One shaft carries the magnets, brake hub and encoder of a 200 W servo motor that turns at up to 4,500 rpm, 20,000 a year. Distances run rearward from the mounting face: the output is 14 h6 and stands out 30 mm, with a 5 × 5 × 20 key open to the tip; a 15 mm bearing sits from 2.7 to 13.7 and a 10 mm one from 92.5 to 100.5; magnet rings of 21 mm bore lie from 19 to 47; a brake hub of 12 mm bore, with a 4 × 4 × 8 key, starts at 83.5. An encoder hub of 10 mm bore slides on the tail, its socket floor at 107.5, held by an axial M3 screw and clocked by a 1.5 mm pin at 3.4 mm radius in line with the keys. The shaft must turn clear of a 14.6 mm hole in the front plate, which ends at the mounting face, and of 16.5 mm holes through the bracket and brake, from 60 to 83. Loads are 245 N sideways 5 mm from the tip, 74 N thrust, 1.91 N·m drive torque and up to 2.8 N·m from the brake; the shaft also carries the magnets' flux.

Carbon steel C45 carries both the load and the flux, and every seat is round, so the shaft is turned from bar. Output and journals are ground.

The diameters fall away both ways from a 24 mm collar that locates the magnets, so each part slides on from its own end. The front bearing stops at a 19 mm shoulder, the brake hub and rear bearing at steps of their own.

The magnet seat is 20.8 mm. That leaves 0.1 mm a side for elastic adhesive, which takes up the steel's growth when warm. The journals are 0.01 mm over the bearing bores for a light press.

At the inner end of the output keyway, counting only the 11 mm left under its floor, bending is 245 × 17.5 / 131 = 33 MPa. Brake torque on the 9.5 mm core at the hub key gives about 17 MPa in shear. Both are low for C45.

Keyways and pin hole share one line, so the encoder is clocked to the output key.

CAD program (CadQuery, mm):

```python
"""Shaft."""

import math
import cadquery as cq

Z_HOUSING = 63
Z_ENCODER = 102.5
PITCH = {2: 0.4, 2.5: 0.45, 3: 0.5}  # ISO coarse threads
DRILL_POINT = 140
PLATE_SPIGOT = 1
FRONT_BEARING = (15, 35, 11)  # 6202: bore, outside, width
REAR_BEARING = (10, 26, 8)  # 6000
BEARING_GRIP = 0.01  # k5 journals
WAVE_H = 1.7
Z_FRONT_BEARING = PLATE_SPIGOT + WAVE_H
LIP_T = 2
Z_REAR_BEARING = Z_ENCODER - LIP_T - REAR_BEARING[2]
BOND = 0.04  # play of a bonded seat
Z_CORE, SHEET_T, SHEETS = 19, 0.5, 56
CORE_L = SHEETS * SHEET_T
SHAFT_D, SHAFT_OUT = 14, 30
KEY_W, KEY_L, KEYWAY = 5, 20, 3
Z_JOURNAL, SHOULDER_D = 1.5, 19
COLLAR_D, COLLAR_L = 24, 2
MAGNET_BORE = 21
MAGNET_BOND = 0.2  # 0.1 a side of elastic adhesive with spacer beads takes up the warm shaft's growth
NECK_D, Z_NECK = 17, 54
HUB_SEAT_D, HUB_KEY_W, HUB_KEY_L, HUB_KEYWAY = 12, 4, 8, 2.5  # DIN 6885 A 4 x 4 x 8
Z_TAIL, TAIL_TAP, TAIL_PLAY = 107, 7, 0.03  # carries the encoder hub
CLOCK_D = 1.5
CLOCK_R = 3.4
CLOCK_DEPTH = 3
CENTRE_D, CENTRE_ANGLE = 3, 60  # centre hole in the tip
BRAKE_L = 16
AIR_GAP = 0.1
ARMATURE_T = 3.9
Z_ARMATURE = Z_HOUSING + BRAKE_L + AIR_GAP
Z_LINING = Z_ARMATURE + ARMATURE_T
Z_HUB = Z_LINING + 0.5  # clear of the armature when the lining has worn
Z_HUB_KEY = Z_HUB + HUB_KEY_L / 2 + 0.3


def slope(angle):
    return math.tan(math.radians(angle))


CLOCK_AT = (0, CLOCK_R)


def half_section(points):
    """A closed outline of (radius, z) points, to be revolved about z."""
    return cq.Workplane("XZ").polyline(points).close()


def bored(profile):
    """The half section between the axis and a profile."""
    return half_section([(0, profile[0][1]), *profile, (0, profile[-1][1])])


def drill_tip(d):
    return d / 2 / slope(DRILL_POINT / 2)


def drilled_depth(size, thread):
    """Depth of the full tap drill under a blind thread."""
    return thread + 3 * PITCH[size]


def blind_hole(d, depth):
    """A drilled hole that goes down from z = 0."""
    return half_section([(0, 0), (d / 2, 0), (d / 2, -depth), (0, -depth - drill_tip(d))]).revolve(360, (0, 0), (0, 1))


def tapped_hole(size, thread):
    """A blind tapped hole that goes down from z = 0."""
    core, depth = size - PITCH[size], drilled_depth(size, thread)
    return half_section(
        [(0, 0), (size / 2, 0), (size / 2, -thread), (core / 2, -thread), (core / 2, -depth), (0, -depth - drill_tip(core))]
    ).revolve(360, (0, 0), (0, 1))


def top_plane(y):
    """Sketch plane at height y whose normal points down."""
    return cq.Workplane("XZ", origin=(0, y, 0))


FRONT_JOURNAL_D, REAR_JOURNAL_D = FRONT_BEARING[0] + BEARING_GRIP, REAR_BEARING[0] + BEARING_GRIP
Z_SHOULDER = Z_FRONT_BEARING + FRONT_BEARING[2]
SHAFT_STEPS = [  # diameter, from, to
    (SHAFT_D, -SHAFT_OUT, Z_JOURNAL), (FRONT_JOURNAL_D, Z_JOURNAL, Z_SHOULDER), (SHOULDER_D, Z_SHOULDER, Z_CORE - COLLAR_L), (COLLAR_D, Z_CORE - COLLAR_L, Z_CORE),
    (MAGNET_BORE - MAGNET_BOND, Z_CORE, Z_CORE + CORE_L + 1), (NECK_D, Z_CORE + CORE_L + 1, Z_NECK), (SHAFT_D, Z_NECK, Z_HUB), (HUB_SEAT_D - BOND, Z_HUB, Z_REAR_BEARING),
    (REAR_JOURNAL_D, Z_REAR_BEARING, Z_ENCODER - LIP_T), (REAR_BEARING[0] - TAIL_PLAY, Z_ENCODER - LIP_T, Z_TAIL)]
SHAFT_EDGE = 0.3


def shaft_profile(steps):
    """Radius and z from tip to tail, with a chamfer on each outer corner."""
    points = []
    for k, (d, start, end) in enumerate(steps):
        before, after = steps[k - 1][0] if k else 0, steps[k + 1][0] if k + 1 < len(steps) else 0
        points += [(d / 2 - SHAFT_EDGE, start), (d / 2, start + SHAFT_EDGE)] if d - before > 2 * SHAFT_EDGE else [(d / 2, start)]
        points += [(d / 2, end - SHAFT_EDGE), (d / 2 - SHAFT_EDGE, end)] if d - after > 2 * SHAFT_EDGE else [(d / 2, end)]
    return points


centre_hole = half_section(
    [(0, -SHAFT_OUT), (CENTRE_D / 2, -SHAFT_OUT), (0, -SHAFT_OUT + CENTRE_D / 2 / slope(CENTRE_ANGLE / 2))]
).revolve(360, (0, 0), (0, 1))
keyway = (
    top_plane(SHAFT_D / 2 - KEYWAY)
    .center(0, -SHAFT_OUT)
    .slot2D(2 * KEY_L + KEY_W, KEY_W, 90)
    .extrude(-KEYWAY)
)
hub_keyway = (
    top_plane(HUB_SEAT_D / 2 - HUB_KEYWAY)
    .center(0, Z_HUB_KEY)
    .slot2D(HUB_KEY_L, HUB_KEY_W, 90)
    .extrude(-HUB_KEYWAY)
)

shaft = (
    bored(shaft_profile(SHAFT_STEPS))
    .revolve(360, (0, 0), (0, 1))
    .cut(centre_hole)
    .cut(tapped_hole(3, TAIL_TAP).translate((0, 0, Z_TAIL)))
    .cut(blind_hole(CLOCK_D, CLOCK_DEPTH).translate((*CLOCK_AT, Z_TAIL)))
    .cut(keyway)
    .cut(hub_keyway)
)

result = shaft
```
